This is the upright pivot of a robot mop's front caster. It is fixed in the caster's fork and turns in the chassis.

Heights are from the underside of the fork's roof, where the pivot goes in from below. The acetal fork has a 4.94 mm bore from 3.5 to 9.5 mm, slightly wider below that. The chassis boss has a 5.2 mm bore from 9.7 to 19.5 mm, and there is free space above it. The caster's roller is 24 mm across; its axle lies 8 mm behind the pivot and 13.5 mm below the datum, so there is little room under the roof.

At worst the whole robot, 36 N, stands on this roller. The fork must not drop out when the robot is lifted, and must come off for repair. The floor is often wet. Quantity: 30,000 a year.

A headed pin suits this: 5 mm shank, thin head below, removable clip above. The head is 8 mm across and only 1.5 mm thick, because the roller's crown passes 0.7 mm under its rear edge.

The shank is knurled from 1 to 8 mm and pressed into the 4.94 mm bore, so it turns with the fork. Above that it runs plain in the 5.2 mm boss. A groove 4 mm across starts at 19.7 mm, 0.2 mm above the boss, and takes a standard DIN 6799 clip. The end is chamfered to find the bores.

The trailing roller bends the shank with 36 N × 8 mm = 288 N mm. Over a section modulus of 12.3 mm³ that is 23 MPa, which is little for steel. I choose stainless 304 because of the wet floor. At this quantity the pin is cold headed in one blow, and knurl and groove are rolled, so hardly any metal is wasted.

CAD program (build123d, mm):

```python
"""Caster stem."""

from build123d import *

STEM_Z, STEM_CLIP, STEM_GROOVE = 25.5, 45.2, (4, 0.75)  # groove for DIN 6799 4
STEM = [(0, -1.5), (4, -1.5), (4, 0), (2.5, 0), (2.5, 21.6), (2.1, 22), (0, 22)]  # r, z; knurled in the fork


def disc(d, x=0, y=0):
    return Sketch([Face(Wire.make_circle(d / 2, Plane((x, y, 0))))])


def poly(*points):
    """An outline through the points; a third number rounds that corner."""
    face = Face(Wire.make_polygon([p[:2] for p in points]))
    for x, y, r in (p for p in points if len(p) > 2 and p[2]):
        face = face.fillet_2d(r, [face.vertices().sort_by_distance((x, y, 0))[0]])
    return Sketch([face if face.normal_at().Z > 0 else -face])


def prism(sketch, z0, z1, draft=0):
    """The sketch at z0, drawn to z1; its sides lean in by the draft."""
    way, solids = Vector(0, 0, 1 if z1 > z0 else -1), []
    for face in [f for s in (sketch if isinstance(sketch, list) else [sketch]) for f in s.faces()]:
        solid = Solid.extrude(Pos(0, 0, z0) * face, way * abs(z1 - z0))
        sides = [f for f in solid.faces() if abs(f.normal_at().Z) < 0.5]
        solids.append(solid.draft(sides, Plane((0, 0, z0), z_dir=way), draft) if draft else solid)
    return Part(solids)


def turned(*points):
    """A profile (r, z), revolved about z."""
    return Part([Solid.revolve(Plane.XZ.location * poly(*points).face(), 360, Axis.Z)])


def put(*shapes):
    add([solid for shape in shapes for solid in shape.solids()])


def cut(*shapes):
    add([solid for shape in shapes for solid in shape.solids()], mode=Mode.SUBTRACT)


def pocket(sketch, z0, z1, draft=1):
    cut(prism(sketch, z0, z1, draft))


with BuildPart() as stem:
    put(turned(*STEM))
    pocket(disc(6) - disc(STEM_GROOVE[0]), STEM_CLIP - STEM_Z, STEM_CLIP - STEM_Z + STEM_GROOVE[1], 0)

result = stem.part
```
